A steel bar lies in a pocket in the base of an underwater cleaner, to hold it down. The pocket must stay dry for the product's life, and this part closes it.

- The pocket is moulded in ASA. It is 31.2 x 131.2 mm inside, with 1.2 mm corners and a flat rim 2.5 mm wide.
- The bar's top lies 1.8 mm below the rim and must not touch the lid hard enough to lift it.
- Outside pressure is 29 kPa, at 3 m depth.
- A moving lever leaves 9 mm above the rim.
- The lid should find its own place during assembly. Nobody needs to open it again.
- The surroundings are chlorinated pool water.
- Each cleaner has two; plan for 60,000 a year.

Since nobody opens the pocket again, the lid is welded on, which needs no seal or screws. That settles the material: ASA, the same as the pocket, so that the two melt together.

The plate covers the whole rim, 36.2 x 136.2 mm, and is 2.5 mm thick. Taken as a strip that spans 31.2 mm, it sees 0.75 x 0.029 x 31.2² / 2.5² = 3.4 MPa at 3 m, which is low for ASA.

A frame under the plate, 1.5 mm deep, enters the pocket with 0.15 mm of room all round. Its outside tapers by 10 degrees, so the lid centres itself before welding. Once the lid is welded down, the frame ends 0.3 mm above the steel bar, and the bar can't hold the lid off its rim. Inside the frame the lid stays a flat plate, which keeps its wall even.

It is injection moulded, parted just above the welding face, so that no flash lies in the joint.

The weld is ultrasonic. A flat welding face would melt first wherever it happens to touch, and the joint couldn't be trusted to keep the pocket dry. So an unbroken pointed ridge, 0.5 mm high, 1 mm wide at its root and 0.1 mm at its tip, runs all round over the middle of the rim. It melts first and spreads over the rim as the lid goes down. Until then the lid stands on it, and the frame still reaches 1 mm into the pocket.

The part in CadQuery (millimetres):

```python
"""Ballast lid. Its face on the pocket's rim is z = 0."""

import math
import cadquery as cq

WALL = 2.5
DRAFT = 1.0
BALLAST = (30, 130, 12)
BALLAST_PLAY = 0.6
POCKET_RADIUS = 1.2
LID_SPIGOT = 1.5
RIDGE_W, RIDGE_H = 1, 0.5  # melts first in the ultrasonic weld; the width is at its root


def tan(degrees):
    return math.tan(math.radians(degrees))


def ballast_plan(level=0, grow=0):
    """The pocket round a bar, moved outward by grow."""
    width, length = BALLAST[0] + 2 * BALLAST_PLAY, BALLAST[1] + 2 * BALLAST_PLAY
    return (
        cq.Workplane("XY", origin=(0, 0, level))
        .rect(width - 2 * POCKET_RADIUS, length - 2 * POCKET_RADIUS)
        .offset2D(POCKET_RADIUS + grow)
    )


plate = ballast_plan(grow=WALL).extrude(WALL, taper=DRAFT)

# the spigot's hollow is widest at its mouth
mouth = 2 * (BALLAST_PLAY - 2 + LID_SPIGOT * tan(10))
hollow = (
    cq.Workplane("XY", origin=(0, 0, -LID_SPIGOT))
    .rect(BALLAST[0] + mouth, BALLAST[1] + mouth)
    .extrude(LID_SPIGOT, taper=10)
    .edges("not #Z")
    .fillet(0.2)
)
spigot = ballast_plan(grow=-0.15).extrude(-LID_SPIGOT, taper=10).cut(hollow)

# the welding ridge, over the middle of the rim; its sides leave a tip 0.1 wide
ridge_inside = ballast_plan(-RIDGE_H, (WALL - RIDGE_W) / 2 + RIDGE_H * tan(42)).extrude(RIDGE_H, taper=42)
ridge = ballast_plan(grow=(WALL + RIDGE_W) / 2).extrude(-RIDGE_H, taper=42).cut(ridge_inside)

result = plate.union(spigot).union(ridge)
```
